The control cabinet of our take-out robot hangs on the end of a steel beam, and the beam is an open tube. Please design the piece that closes the tube and gives the cabinet's bracket something to hold.

Datum is the tube's axis at its end face. The tube is 184 x 84 mm inside with 8 mm corner radii, and your piece is welded in flush with the end. The bracket lies flat against the end and brings four M8 screws at 62 mm either side and 24 mm above and below the axis. They reach 13 mm past the bracket. A bundle of motor and signal cables passes through the bracket's central opening, 80 x 36 mm with 12 mm corners, and must go on into the beam.

The cabinet weighs about 32 kg, centred 212 mm outside the end. 200 a year.

The cabinet's overhang makes 32 × 9.81 × 0.212 = 67 N m. The bracket tips about the tube's lower edge, 74 mm below the upper screws, and each upper screw pulls about 400 N. Strength is no issue; good threads are.

So the plate is 12 mm thick, one and a half times the screw's diameter, and uses nearly all of the 13 mm that the screws offer. S235 welds to the tube without fuss.

The outline is 181 x 81 mm with 16 mm corners, 1.5 mm clear of the drawn tube along each side. A rolled tube of 200 x 100 mm may be 1.6 mm and 0.8 mm under size, and each wall 0.5 mm too thick, so its inside can be 2.6 mm narrower and 1.8 mm lower than drawn, which leaves 181.4 x 82.2 mm. A plate cut to the drawn inside wouldn't go in. Its inside corners, drawn at 8 mm, may be as round as 16 mm. In a tube of nominal size the weld fills a gap of 1.5 mm along the sides and up to about 5.4 mm in the corners. The cable opening repeats the bracket's, so no step catches a cable. Between it and each thread 22 mm of plate remain.

It is laser-cut flat and welded in from the open end. Any seam bead inside the tube is ground off first, as deep as the plate goes. The plate is loose in the tube, so a jig on the tube's outside holds it central and flush while it is tacked. The bead is ground flush with the tube's end, or the bracket would not lie flat. The four threads are tapped after welding, which keeps heat and spatter out of them.

CAD program (CadQuery, mm):

```python
"""Beam end plate."""

import cadquery as cq

END_PLATE_W = 181  # the tightest tube is 181.4 x 82.2 inside
END_PLATE_H = 81
END_PLATE_R = 16  # the tube's inside corners may be as round as this
END_PLATE_T = 12
CABLE_WAY = (80, 36)
WAY_R = 12
BRACKET_SCREWS = [(y, z) for y in (-62, 62) for z in (-24, 24)]


def prism(width, height, radius):
    """A plate with rounded corners, standing on the YZ plane."""
    return cq.Workplane("YZ").rect(width, height).extrude(END_PLATE_T).edges("|X").fillet(radius)


cable_way = prism(*CABLE_WAY, WAY_R)
screw_holes = cq.Workplane("YZ").pushPoints(BRACKET_SCREWS).circle(8 / 2).extrude(END_PLATE_T)

plate = prism(END_PLATE_W, END_PLATE_H, END_PLATE_R).cut(cable_way).cut(screw_holes)

result = plate
```
